A cross slide in a clean-room aiming head tends to lift at its rear edge, and this part holds it down while letting it move 40.7 mm sideways. Take the levelling plate's rear edge as x = 0 (x forward), its middle as y = 0 and its top as z = 0. The plate is 285.8 mm wide, with M8 threads at (11.9, ±131.5); the slide's rear edge lies at x = 24.1, and its 204 mm long top liner at z = 13.5, to run with 0.05 mm of play. A rear block bears on this part's rear face and on its top at z = 25.4, with M6 screws from above at (6.4, ±20.6) and from behind at y = ±28.6, z = 9.5. The slide lifts with 1.1 kN, 1.7 kN at overload. Sixty are made each year.

One straight bar can do both jobs: hook over the slide and carry the block. I mill it from 6061-T6, 27 x 285.8 x 25.4 mm, and anodise it.

A 3.2 mm deep step in the front face forms the lip, with its underside at 13.55 mm. It covers 2.9 mm of the slide and leaves 0.3 mm at the slide's edge. Towards the ends the step opens at 45° to 17.5 mm, with 4 mm corner radii.

The M8 holes are close, at 8.4 mm, so the bar sits where the lip needs it, and the heads are sunk 8 mm. The four M6 threads are 16 mm deep, over 2.5 diameters in aluminium.

If the bar carried the whole overload of 1.7 kN between its M8 screws, spread along the liner, it would see about 67 N m at the upper M6 holes. With 17.8 mm of width left there, that is 35 MPa, and 6061-T6 yields at about 240 MPa.

The part in FreeCAD (millimetres):

```python
"""Rear keeper. x = 0 is the rear face."""

import FreeCAD as App
import Part
from FreeCAD import Vector

PLATE = 12.7  # height of the slide with the liners under it
M5 = 5
M6 = 6
M8 = 8
CBORE = {M5: 10, M6: 11, M8: 14}
TABLE_L, TABLE_W = 412.8, 285.8
BAR_W, LIP, LIP_R = 27, 3.2, 4
BAR_X = TABLE_L / 2 - (BAR_W - LIP) / 2  # from the levelling plate's middle to the middle of the bar's foot
LINER = 0.8
LIP_PLAY = 0.05
KEEPER_LIP_Z = PLATE + LINER + LIP_PLAY
KEEPER_H, KEEPER_SCREW_Y, KEEPER_RELIEF_Y, KEEPER_RELIEF_Z = 25.4, 131.5, 120, 17.5
KEEPER_THREAD, KEEPER_HOLE = 16, 8.4  # for the rear block's screws, and close holes for its own
BLOCK_TOP_X, BLOCK_TOP_Y = 6.4, 20.6  # countersunk screws
BLOCK_REAR_Y = 28.6
BLOCK_REAR_Z = 9.5


def both(x, y):
    """A pair of places either side of the middle plane."""
    return [(x, -y), (x, y)]


def on(z, places):
    return [Vector(x, y, z) for x, y in places]


def lip_path(lip_z, relief_y, relief_z):
    """The underside of a bar's lip, as (y, z); it opens at 45 degrees toward both ends."""
    half = [(TABLE_W / 2 + 5, relief_z), (relief_y, relief_z), (relief_y - relief_z + lip_z, lip_z)]
    return half + [(-y, z) for y, z in reversed(half)]


def lip_room(lip_z, relief_y, relief_z):
    path = lip_path(lip_z, relief_y, relief_z)
    outline = [(path[0][0], 0), *path, (path[-1][0], 0), (path[0][0], 0)]
    wire = Part.makePolygon([Vector(BAR_W - LIP, y, z) for y, z in outline])
    room = Part.Face(wire).extrude(Vector(LIP, 0, 0))
    corners = [e for e in room.Edges if abs(abs(e.CenterOfMass.y) - relief_y) < 0.01]
    return room.makeFillet(LIP_R, corners)


keeper = Part.makeBox(BAR_W, TABLE_W, KEEPER_H, Vector(0, -TABLE_W / 2, 0))
keeper = keeper.cut(lip_room(KEEPER_LIP_Z, KEEPER_RELIEF_Y, KEEPER_RELIEF_Z))

down = Vector(0, 0, -1)
holes = []
for place in on(KEEPER_H, both(TABLE_L / 2 - BAR_X, KEEPER_SCREW_Y)):
    holes.append(Part.makeCylinder(KEEPER_HOLE / 2, KEEPER_H + 1, place, down))
    holes.append(Part.makeCylinder(CBORE[M8] / 2, M8, place, down))
for place in on(KEEPER_H, both(BLOCK_TOP_X, BLOCK_TOP_Y)):
    holes.append(Part.makeCylinder(M6 / 2, KEEPER_THREAD, place, down))
for place in on(BLOCK_REAR_Z, both(0, BLOCK_REAR_Y)):
    holes.append(Part.makeCylinder(M6 / 2, KEEPER_THREAD, place, Vector(1, 0, 0)))
for hole in holes:
    keeper = keeper.cut(hole)

result = keeper.removeSplitter()
Part.show(result)
```
